This piece holds the mouthpiece of a tenor trombone and leads the breath into the slide. Taking the mouth of its socket as datum, it accepts a standard shank with a 1:20 taper, 12.1 mm at the mouth, that seats 26 to 28 mm deep and is pushed in and twisted out by hand. A thin conical pipe, 11.5 mm outside and 11 mm inside at its small end, starts at 29 mm; the slide tube around it, 13.5 mm outside, starts at 33 mm. A barrel bored 15.5 mm covers the outside from 25.5 to 48 mm, where the piece may end, and a brace foot coped for a 15.4 mm cylinder is centred at 18.5 mm. Yearly need is 4,000, for use with breath water and sweaty hands.

Three bores in line do the work, so this is a turned piece in free-cutting brass C360.

The mouthpiece taper runs from 12.1 to 10.65 mm over 29 mm. The deepest shank stops at 28 mm, so it never touches the conical pipe. That pipe has its own socket, 11.6 mm wide and 4 mm long, and the slide tube has one of 13.6 mm, 15 mm long. Both allow 0.1 mm for solder. The wall round the slide tube is 0.9 mm.

The outside is 15.4 mm for the brace foot and barrel. At the mouth, where the shank wedges, a rounded bead of 16.6 mm brings the wall to 2.25 mm.

The body and the two solder sockets are turned first; the piece is then reversed for the bead and taper.

The model, in CadQuery:

```python
"""Mouthpiece receiver."""

import cadquery as cq

SOLDER = 0.1  # play of a soldered socket, on the diameter
INNER_D = 13.5
INNER_X = 39
MOUTH_X, GRIP_D, MOUTH_BEAD_D, MOUTH_BEAD_L = 6, 15.4, 16.6, 3
MOUTH_D, MOUTH_TAPER, MOUTH_L = 12.1, 1 / 20, 29  # socket for the standard small-shank trombone mouthpiece, which seats 26 to 28 deep
THROAT_D = 11
LEADPIPE_WALL = 0.25
FLOOR_X = 54


def half_section(*corners):
    """The sketch of a turned piece, from corners (diameter, z) or (diameter, z, fillet radius)."""
    points = [(d / 2, z) for d, z, *_ in corners]
    sketch = cq.Sketch().polygon(points + points[:1])
    for d, z, *radius in corners:
        if radius:
            corner = cq.selectors.NearestToPointSelector((d / 2, z, 0))
            sketch = sketch.reset().vertices(corner).fillet(radius[0]).reset()
    return sketch


seat, end = INNER_X - MOUTH_X, FLOOR_X - MOUTH_X
step, socket = (MOUTH_BEAD_D - GRIP_D) / 2, THROAT_D + 2 * LEADPIPE_WALL + SOLDER
profile = half_section(
    (MOUTH_D, 0), (MOUTH_BEAD_D, 0, 1.2), (MOUTH_BEAD_D, MOUTH_BEAD_L, 1), (GRIP_D, MOUTH_BEAD_L + step, 0.5), (GRIP_D, end),
    (INNER_D + SOLDER, end), (INNER_D + SOLDER, seat), (socket, seat), (socket, MOUTH_L),
    (MOUTH_D - MOUTH_L * MOUTH_TAPER, MOUTH_L))

result = cq.Workplane("XZ").placeSketch(profile).revolve(360, (0, 0, 0), (0, 1, 0))
```
